The crane's capacity has to be read from the floor, some 9 m below the two bridges' control boxes. A sign goes on each box's door.

- Text: two lines of capitals, 40 mm high, up to 240 long.
- Door: flat painted steel sheet, 2 thick, which may be drilled.
- Free area on the door: 480 wide and 170 high; a data plate and the door's latch lie below and above it.
- It must stay on for the crane's life, with vibration, and not rust.
- It is never removed in service.
- 40 a year.

Two 40 mm lines need 80 of height. A plate of 270 x 140 leaves 60 for the gap and margins, and 15 at each end of the longest line. It fits the free area with room to spare.

Aluminium 5052-H32, 1 mm thick, doesn't rust and is stiff enough flat against a door. It is laser cut with its holes in one go, which suits 40 a year.

Glue alone could let go over the years, so the plate is riveted. Four 3.1 holes for 3 mm rivets sit 8 in from the edges at the corners, outside the text, and hold down the places that would lift first. Plate and door together are only 3 thick, so short rivets do.

A blank plate wouldn't show the capacity, so the two lines are screen printed on it in black two-part ink, before it is riveted on. They are 40 high, with 20 between them and 20 above and below, which keeps them clear of the rivets.

The model, in build123d:

```python
"""Nameplate."""

from build123d import *

NAMEPLATE = (270, 140, 1)  # two lines, 40 high, are screen printed on its front
NAMEPLATE_RIVETS = [(a * (NAMEPLATE[0] / 2 - 8), b * (NAMEPLATE[1] / 2 - 8)) for a in (-1, 1) for b in (-1, 1)]


def strip(length, width, thickness, holes=()):
    """A flat plate with holes (points, diameter)."""
    with BuildPart() as part:
        with BuildSketch():
            Rectangle(length, width)
            for points, diameter in holes:
                with Locations(*points):
                    Circle(diameter / 2, mode=Mode.SUBTRACT)
        extrude(amount=thickness)
    return part.part


result = strip(*NAMEPLATE, [(NAMEPLATE_RIVETS, 3.1)])
```
